- Front ring of the sealed roll joint at a robot arm's wrist. It holds the shaft seal and clamps the main bearing's outer ring.
- Datum: the joint's output face, z = 0, with z into the joint.
- Turning hub: 55 mm across. Seal: 55 × 70 × 8, from z = 2.5.
- Bearing: 80 mm outside, z = 12 to 25. It stands 2 mm out of its housing, whose front face is at z = 14.
- Housing: 94 mm across, with six M3 threads on an 87.5 mm circle, the first at 30°.
- O-ring: 80 × 1, round the bearing, in a 1.3 mm chamfer at the mouth of the housing's bore.
- An M5 × 6 button-head screw sits in the rim at 240°, z = 6.5; its head is 2.75 mm high.
- Room: recoiling barrels pass 51 mm from the axis, at any roll angle. Nothing that turns may touch at z = 0.
- The tool's weight and steady recoil tilt the bearing with up to 115 N m.
- Spray and dust. 25 a year.

Seal and bearing share an axis, so both seats are turned in one ring of 6061-T6, anodised against spray.

The ring is 96 mm across and runs from z = 1 to 13.9. Its 80.04 mm register fits over the bearing's protruding edge, which centres it. The back stays 0.1 mm off the housing, so the screws clamp the bearing and not the housing. It squeezes the O-ring, which seals that gap.

The seal sits in a 70 mm bore behind a 1.5 mm lip. The lip's 57 mm opening clears the hub by 1 mm all round.

Tilting loads the worst of the six M3 screws with about 4 × 115 / (0.0875 × 6) = 876 N. Their heads are sunk 3.5 mm.

On the plain rim, the M5 head would leave 0.25 mm to the barrels. A flat 1.5 mm deep seats it and makes that 1.75 mm. The flat lies midway between two M3 screws, and the drilled hole stops 1.3 mm short of the seal's bore.

The model, in build123d:

```python
"""Roll seal carrier."""

import math
from types import SimpleNamespace as Sizes
from build123d import *

PITCH = {2.5: 0.45, 3: 0.5, 4: 0.7, 5: 0.8, 6: 1, 8: 1.25, 10: 1.5, 12: 1.75, 16: 2}
CLEAR = {2.5: 2.9, 3: 3.4, 4: 4.5, 5: 5.5, 6: 6.6, 8: 9, 10: 11, 12: 13.5, 16: 17.5}
CAP_HEAD = {2.5: (4.5, 2), 3: (5.5, 2.5), 4: (7, 3), 5: (8.5, 4), 6: (10, 5), 8: (13, 6), 10: (16, 8), 12: (18, 10), 16: (24, 14)}  # ISO 4762: head, key
SLIP = 0.04
SMALL_BRAKE = Sizes(name="Small brake", d=42, l=16, pcd=36, screw=3, bore=8, key=2, key_l=8, torque=0.5, grams=120)
SMALL_BOARD = Sizes(name="Small driver board", d=58, pcd=50, start=80, leads=(3.6, 2.6), sockets={"bus": (14, 9.5), "motor": (16, -6), "brake": (9, -19), "home": (-21, 10)})
STANDOFF_L = 20
NIP = 0.1


def joint_sizes(**given):
    """Adds the stations along a joint's axis, measured from its output face."""
    j = Sizes(**given)
    j.z_bearing = j.seal[2] + 4
    j.z_disc = j.z_bearing + j.bearing[2]
    j.z_cup = j.z_disc + 5
    j.z_hub = j.z_cup + j.gear.l
    j.z_case = j.z_hub - j.gear.p
    j.z_spline = j.z_case - j.gear.w
    j.z_front = j.z_hub + 3
    j.z_stack = j.z_front + j.ball[3] + 2 + j.motor.winding
    j.z_rear = j.z_stack + j.motor.stack + j.motor.winding + 4
    j.z_brake = j.z_rear + j.ball[3] + 3
    j.z_board = j.z_brake + STANDOFF_L
    j.z_cap = j.length - j.cap_t
    j.cord = 1.5 if j.support else 1
    j.cap_pcd = (j.d + j.gear.d) / 2
    return j


GEAR_17 = Sizes(series="standard", size=17, ratio=120, torque=24, d=60, w=6.5, pcd=54, screw=3, l=32.5, pitch=43.2, boss=27.2, bore=11, boss_pcd=19, boss_n=6, boss_screw=5, p=4.6, hub=19, shaft=8, key=2, key_l=8, end_screw=3, grams=(75, 30, 45))
MOTOR_40 = Sizes(d=40, stack=22, winding=3.5, gap=25.5, bore=17, torque=0.27, amps=1.2, grams=(125, 40))
ROLL = joint_sizes(name="Roll", d=78, length=150, flat=0, gear=GEAR_17, motor=MOTOR_40, brake=SMALL_BRAKE, board=SMALL_BOARD, bearing=(50, 80, 13), seal=(55, 70, 8), ball=(6800, 10, 19, 5), support=None,
                   out=(44, 8, 4), dowel=(44, 3, 10), pilot=20, carrier=(87.5, 3), flange_t=4, cap_t=22, cap_screw=4, saddle=None, plug=(12, 72))
ROLL_RIM = 96
RIM_SCREW_ANGLE = 240
RIM_FLAT = 1.5  # seats the rim's screw, and keeps its head clear of the recoiling breeches
DOWN = (Align.CENTER, Align.CENTER, Align.MAX)
UP = (Align.CENTER, Align.CENTER, Align.MIN)
CUT = Mode.SUBTRACT
CENTRE = [(0, 0)]


def polar(r, angle, at=(0, 0)):
    return at[0] + r * math.cos(math.radians(angle)), at[1] + r * math.sin(math.radians(angle))


def bolt_circle(pcd, count, start=0.0, at=(0, 0)):
    return [polar(pcd / 2, start + 360 * k / count, at) for k in range(count)]


def under(z):
    return Plane((0, 0, z), x_dir=(1, 0, 0), z_dir=(0, 0, -1))


def outline(points):
    """A sketch through corners (x, y) or (x, y, radius)."""
    area = sum(a[0] * b[1] - b[0] * a[1] for a, b in zip(points, points[1:] + points[:1]))
    with BuildSketch(mode=Mode.PRIVATE) as shape:
        Polygon(*[p[:2] for p in (points if area > 0 else points[::-1])], align=None)
        for radius in sorted({p[2] for p in points if len(p) > 2 and p[2]}):
            fillet([v for v in shape.vertices() if any(p[2:] == (radius,) and math.dist(p[:2], (v.X, v.Y)) < 1e-4 for p in points)], radius)
    return shape.sketch


def turned(*profile, plane=Plane.XY, mode=Mode.ADD):
    """Revolves corners (diameter, z) or (diameter, z, chamfer) about the plane's normal."""
    spots, points = [Vector(p[0] / 2, p[1]) for p in profile], []
    for k, (p, here) in enumerate(zip(profile, spots)):
        points += [here + (near - here).normalized() * p[2] for near in (spots[k - 1], spots[(k + 1) % len(spots)])] if len(p) > 2 else [here]
    revolve(plane.location * Plane.XZ.location * outline([(p.X, p.Y) for p in points]), Axis(plane.origin, plane.z_dir), mode=mode)


def boss(d, z0, z1, spots=CENTRE, plane=Plane.XY, mode=Mode.ADD):
    with Locations(plane.offset(z0)), Locations(*spots):
        Cylinder(d / 2, z1 - z0, align=UP, mode=mode)


def bored(face, spots, d, depth):
    boss(d, -depth, 0, spots, face, CUT)


def drilled(face, spots, d, depth):
    """Blind holes that end in the drill's point."""
    bored(face, spots, d, depth)
    with Locations(face.offset(-depth)), Locations(*spots):
        Cone(0, d / 2, 0.3 * d, align=DOWN, mode=CUT)


def tapped(face, spots, m, depth):
    """Blind threads, with the core hole running on under them."""
    bored(face, spots, m, depth)
    drilled(face, spots, round(m - PITCH[m] + 0.001, 1), depth + 2 * PITCH[m])


def counterbored(face, spots, m, through, sink):
    bored(face, spots, CLEAR[m], through)
    bored(face, spots, math.ceil(CAP_HEAD[m][0] + 0.5), sink)


RIM_SCREW = Plane((*polar(ROLL_RIM / 2 - RIM_FLAT, RIM_SCREW_ANGLE), 6.5), x_dir=(0, 0, 1), z_dir=(*polar(1, RIM_SCREW_ANGLE), 0))


def seal_carrier(j, d):
    """Clamps the output bearing's outer ring, which pilots it."""
    back = j.z_bearing + 2 - NIP
    with BuildPart() as carrier:
        turned((j.seal[0] + 2, 1), (d, 1, 0.5), (d, back, 0.5), (j.bearing[1] + SLIP, back, 0.3), (j.bearing[1] + SLIP, j.z_bearing), (j.seal[1], j.z_bearing, 0.5), (j.seal[1], 2.5), (j.seal[0] + 2, 2.5))
        counterbored(under(1), bolt_circle(j.carrier[0], 6, 30), j.carrier[1], back, j.carrier[1] + 0.5)
    return carrier.part


with BuildPart() as carrier:
    add(seal_carrier(ROLL, ROLL_RIM))
    split(bisect_by=RIM_SCREW, keep=Keep.BOTTOM)
    tapped(RIM_SCREW, CENTRE, 5, 7.3)

result = carrier.part
```
